Background: under the front of a sewing table hangs a well for the sewing head, open towards the user. A visible front board has to screen it.

Datum: the underside of the table top, at the middle of the front board's length.
- Two end blocks, 22 mm thick and 74 mm high, stand 496 mm apart. Each has two 8 mm dowel holes facing inward, 18 and 52 mm down; the dowels are 25 mm long, half in each piece.
- The top has 2.8 mm pilot holes, 13 mm deep, at 60 and 180 mm to each side, for 4 x 30 mm wood screws on the dowels' line.
- The well begins 16 mm behind that line and is 83 mm deep there. Screen at least 65 mm of it.
- Knees need the space lower than 85 mm.
- People will lift the table by this edge.
- One per table, 20,000 a year, in living rooms.

Seen from the front all day, this piece should be real wood: mahogany, sawn from a planed board with the grain along its 496 mm length. I make it 74 mm high to line up with the end blocks. That screens most of the well and leaves a slot of about 10 mm below it, while the knees keep their room. At 18 mm thick it sits 2 mm back from each face of the blocks, so a small mismatch doesn't show.

A 30 mm screw can't reach through 74 mm of wood. I drill 9 mm pockets up from the lower edge and leave 18 mm of wood under each head, so 12 mm of screw enters the top. The drill's point leaves a cone that seats the head.

Lifting by the lower edge presses the wood up against the table top and does not pull on the screws. Each end has two dowel holes, 13 mm deep. Apart from sawing, one drilling jig does all the work.

CAD program (OpenSCAD, mm):

```openscad
// Apron.

$fn = 96;

APRON_L = 496;
APRON_H = 74;
APRON_T = 18;
DOWEL_D = 8;
DOWEL_L = 25;
DOWEL_Z = [-18, -52];
APRON_SCREW_X = [-180, -60, 60, 180];
SCREW_SEAT = 18;  // wood under the heads of the apron's screws

eps = 0.01;

// A deep counterbore from below; the screw's head seats in the cone of the drill's point.
module screw_pocket(x, low) {
    d = 9;
    top = 0.4 - SCREW_SEAT;
    translate([x, 0, 0])
        rotate_extrude()
            polygon([[0, low - eps], [d / 2, low - eps], [d / 2, top], [0, top + 0.3 * d]]);
}

module dowel_holes(x, way) {
    for (z = DOWEL_Z)
        translate([x, 0, z])
            rotate([0, way * 90, 0])
                translate([0, 0, -eps])
                    cylinder(d = DOWEL_D, h = DOWEL_L / 2 + 0.5 + eps);
}

module apron() {
    difference() {
        translate([-APRON_L / 2, -APRON_T / 2, -APRON_H])
            cube([APRON_L, APRON_T, APRON_H]);

        for (x = APRON_SCREW_X) {
            translate([x, 0, -APRON_H - eps])
                cylinder(d = 4.5, h = APRON_H + 2 * eps);
            screw_pocket(x, -APRON_H);
        }

        dowel_holes(-APRON_L / 2, 1);
        dowel_holes(APRON_L / 2, -1);
    }
}

apron();
```
